An unmanned helicopter stands on two bent cross tubes. Each tube is held at two places against a saddle on the airframe; this part closes the joint from below.

- Tube: 24 mm outside. Its axis is the datum.
- Saddle: 50 mm along the aircraft by 20 mm along the tube. It has a matching half bore, and its flat underside lies 0.5 mm above the axis.
- The saddle has two M5 threads, 11 mm deep, 18.5 mm either side of the axis.
- The tube must be gripped tightly enough not to turn or slide.
- When one skid lands first, the tube levers downward on the far joint with 1.7 kN.
- The gear is taken off with a hex key, from below.
- Outdoor use, mud and grass. 40 a year.

The cap is a 50 × 20 mm block of 6061-T6 with half the tube's bore in its top. That top stops 0.5 mm below the axis. With the saddle's own 0.5 mm this leaves a 1 mm gap, so the screws squeeze the tube and not the two blocks.

The block reaches 17 mm below the axis, which leaves 5 mm under the tube. Taking the whole 1.7 kN at the middle between the screws gives 850 N × 18.5 mm = 15.7 N m. Over 20 × 5² / 6 = 83 mm³ that is 189 MPa, below the alloy's yield of about 240.

That is the landing alone; the screws that grip the tube pull harder. At 5 N m an M5 pulls about 5 N m / (0.2 × 5 mm) = 5 kN, or 5.85 kN with its share of the landing. This cannot all bear at the middle, because the cap soon bends round the tube. In a bore 0.1 mm wider than the tube, its radius has only to go from 12.05 to 12 mm. That strains the 5 mm by 2.5 mm × (1/12 − 1/12.05) = 0.00086, which is 60 MPa at 69 GPa.

From then on the load bears further out, about 10 mm from the middle, where the cap is 10.4 mm thick: 5.85 kN × 8.5 mm = 50 N m over 20 × 10.4² / 6 = 360 mm³, or 138 MPa. There the tube also presses outward, and stretches the 5 mm with at most 5.85 kN × 10 / 6.63 = 8.8 kN. Over 100 mm² that is 88 MPa, and 148 with the bending. Both stay below yield, so 5 mm is enough, provided that the bore is no more than 0.1 mm wider than the tube.

The 5.5 mm screw holes are counterbored 9.5 mm wide and 6 mm deep, so M5 cap heads sit 1 mm inside, out of the grass. It is milled from plate in two set-ups, with the holes in a third; forty a year would not repay a forging die.

The part in CadQuery (millimetres):

```python
"""Gear cap."""

import cadquery as cq

ARCH_D = 24
SADDLE_L = 50
SADDLE_W = 20
CAP_H = 17
CLAMP_GAP = 1
CLAMP_BOLT_X = 18.5
CLEAR = {3: 3.4, 4: 4.5, 5: 5.5, 6: 6.6, 8: 9, 10: 11}

spots = [(x, 0) for x in (-CLAMP_BOLT_X, CLAMP_BOLT_X)]
arch = cq.Workplane("XZ").circle(ARCH_D / 2).extrude(SADDLE_W / 2, both=True)
cap = (
    cq.Workplane("XY", origin=(0, 0, -CAP_H))
    .box(SADDLE_L, SADDLE_W, CAP_H - CLAMP_GAP / 2, centered=(True, True, False))
    .edges("|Y")
    .fillet(1)
    .cut(arch)
    .faces("<Z")
    .workplane(origin=(0, 0, -CAP_H))
    .pushPoints(spots)
    .cboreHole(CLEAR[5], 9.5, 6)
)

result = cap
```
